In a plate reader's optical head, one part guides two filter slides across their light ports and also roofs the dark box of the mirror changer. From the emission port (x right, y rearward) the excitation port is at (0, 96); slides of 34 x 6 and 32 x 7 mm section run along x under a flat head plate, reach x 128.5, and must not fit each other's place; 22 mm pinions drive them at (44, 26) and (44, 122), a 21 mm spindle turns at (0, -45), mirror modules of 30 x 34 mm are lifted out by hand at (0, -90), a mirror block hangs from M3 screws at (±10.5, 85), and 7.98 mm pillar spigots enter at (-26, 74), (-26, 127), (100, -23) and (100, 127). The focus's 8 mm lead screw passes at (-18, 46) and 8 mm sensors at (-27, -45) and (16, 63); M4 screws hold the focus's guide at (-49, 22) and the head plate at (-26, -23) and (125, 55), and 4 mm pins at (130.5, 0) and (130.5, 96) stop the slides. The box's foam rim below spans x ±76 and y -121 to 144, less its rear left corner, where it slants from (-76, 40) to (-44, 72) and runs straight back; 200 a year.

Two straight grooves, their ports and all the axes have to agree, so they are milled in one set-up from 18 mm 6061-T6 plate.

The emission groove is 34.3 mm wide and 6.2 mm deep, the excitation groove 32.3 and 7.2 mm. The 34 mm slide is too wide for the second, and the 7 mm slide too thick for the first once the head plate is on. Both have 0.2 mm of play in height.

- The pinions' 25 mm recesses are blind. A 1.5 mm floor keeps light in the grooves from reaching the box.
- The 72 x 42 mm hatch leaves 21 mm for fingers on each side of a module.
- Under the deeper groove 10.8 mm remains, enough to sink the mirror block's screw heads below the slide.
- The outline follows the foam rim, and on the right it runs on to x 138 to carry the slides.

Black anodising dulls the roof of the box.

CAD program (CadQuery, mm):

```python
"""Slide bed.

The emission port is at (0, 150) here, so y is 150 more than in the brief; z = 0 is the underside.
The shroud is the dark box of the mirror changer.
"""

import cadquery as cq

CLEAR, TIGHT = {3: 3.4, 4: 4.5, 5: 5.5}, 0.02  # holes for the pressed stop pins are reamed TIGHT under size, those for the spigots TIGHT over it

READ_Y = 150
LAMP_Y = 246
BED_Z = 340
BED_T = 18
PORTS = [(0, READ_Y), (0, LAMP_Y)]
SLIDE_END = 88
SLIDE = 40.5
PINION_AT = (44, 26)
SLIDES = EMISSION, EXCITATION = (17, 6), (15, 7)  # front edge and thickness: neither enters the other's groove
SLIDE_TOP = BED_Z + BED_T - 0.2
PINIONS = [(PINION_AT[0], y + PINION_AT[1]) for _, y in PORTS]
SLIDE_STOPS = [(SLIDE_END + SLIDE + 2, y) for _, y in PORTS]
PILLARS, SPIGOT, LID_SCREWS = [(-26, 224), (-26, 277), (100, 127), (100, 277)], 8, [(-26, 127), (125, 205)]
CHANGER_R = 45
CHANGER, FOCUS, FOCUS_GUIDE = (0, READ_Y - CHANGER_R), (-18, 196), (-49, 172)
INDEX_R = 27
FOCUS_SENSOR = (16, 213)
CHANGER_SENSOR = (-INDEX_R, CHANGER[1])
SHROUD_X = 76
SHROUD_REAR = 294
SHROUD_FRONTS = (48, 29)
HATCH = (-36, 36, 39, 81)


def block(x0, x1, y0, y1, z0, z1):
    return cq.Workplane("XY").box(x1 - x0, y1 - y0, z1 - z0, centered=False).translate((x0, y0, z0))


# it is also the roof of the shroud
corners = [  # x, y, radius
    (-44, SHROUD_REAR, 8),
    (-44, 222, 10),
    (-SHROUD_X, 190, 20),
    (-SHROUD_X, SHROUD_FRONTS[1], 40),
    (SHROUD_X, SHROUD_FRONTS[1], 40),
    (SHROUD_X, 120, 6),
    (138, 120, 4),
    (138, SHROUD_REAR, 4),
]
bed = cq.Workplane("XY").polyline([(x, y) for x, y, _ in corners]).close().extrude(BED_T)
for x, y, radius in corners:
    bed = bed.edges(cq.selectors.NearestToPointSelector((x, y, BED_T / 2))).fillet(radius)

for (_, y), (front, thick) in zip(PORTS, SLIDES):
    bed = bed.cut(block(-80, 140, y - front - 0.1, y + 17.2, SLIDE_TOP - thick - BED_Z, BED_T + 1))
bed = bed.cut(block(*HATCH, 0, BED_T).edges("|Z").fillet(6))

splitter = [(-10.5, LAMP_Y - 11), (10.5, LAMP_Y - 11)]
bed = (
    bed.copyWorkplane(cq.Workplane("XY", origin=(0, 0, BED_T)))
    .pushPoints(PORTS).hole(14)
    .pushPoints([FOCUS, CHANGER]).hole(25)
    .pushPoints(PINIONS).hole(25, BED_T - 1.5)  # blind, so that no light gets from the grooves into the shroud
    .pushPoints([CHANGER_SENSOR, FOCUS_SENSOR]).hole(8.5)
    .pushPoints([FOCUS_GUIDE]).hole(CLEAR[4])
    .pushPoints(PILLARS).hole(SPIGOT + TIGHT)
    .pushPoints(LID_SCREWS).hole(4)
    .pushPoints(SLIDE_STOPS).hole(4 - TIGHT)
    .pushPoints(splitter).cboreHole(CLEAR[3], 6.5, BED_T - 6)
)

result = bed
```
